- Links a folding joint to a motor on a spraying drone's arm. All positions are distances from the joint's split; the rotor axis is at 272 mm.
- Joint end: a spigot 26.9 mm across runs from a shoulder at 28 mm to 53 mm. It has an M3 thread in its top at 42 mm and is bonded in.
- Motor end: a clamp with a 30 mm bore grips from 221 to 240 mm. A 3 mm dowel enters from above at 230.5 mm.
- The rotor axis must stand upright once both ends are fitted.
- Two 4 mm power leads and a 2.4 mm signal lead run inside.
- Full thrust is 91 N upward at the rotor; motor torque peaks at 3 N m.
- Rain, sun and crop chemicals; middle-priced product.
- Needed: 800 a year.

The end fittings settle the section at 30 mm outside and 27 mm inside, so the choice is material and how to keep the motor upright. Rolled phenolic laminate tube is light, bonds well and costs less than carbon fibre.

The highest nominal stress is at the cross-screw hole: 91 N x 230 mm = 20.9 N m, over about 815 mm³ left beside the hole, gives 26 MPa. The bonded spigot inside also shares that load. Laminate bends more than carbon fibre would, so vibration needs a test.

The tube is sawn to 212 mm, from the spigot's shoulder to the clamp's outer edge. It has two holes, both in the top wall only: 3.2 mm for the cross screw, 14 mm from one end, and 3.1 mm for the dowel, 9.5 mm from the other. They are drilled in one jig, because any twist between them would tilt the rotor. The dowel also stops the clamp sliding off.

The part in CadQuery (millimetres):

```python
"""Corner tube, built along z with the joint's split at z = 0 and the tube's top at -x."""

import cadquery as cq

CORNER_REACH = 272
OUTER_D = 30
TUBE_WALL = 1.5
OUTER_FROM = 28
OUTER_SCREW = 42
DOWEL_PLAY = 0.2
SADDLE_TO = -32
DOWEL_X = -41.5
DOWEL_D = 3
DOWEL_SLIP = 0.1


def outer_holes(reach):
    return [(OUTER_SCREW, 3 + DOWEL_PLAY), (reach + DOWEL_X, DOWEL_D + DOWEL_SLIP)]


d = OUTER_D
low = OUTER_FROM
high = CORNER_REACH + SADDLE_TO
holes = outer_holes(CORNER_REACH)

part = (
    cq.Workplane("XY")
    .workplane(offset=low)
    .circle(d / 2)
    .circle(d / 2 - TUBE_WALL)
    .extrude(high - low)
)
for z, hole in holes:
    part = part.cut(cq.Workplane("YZ").center(0, z).circle(hole / 2).extrude(-d))

result = part
```
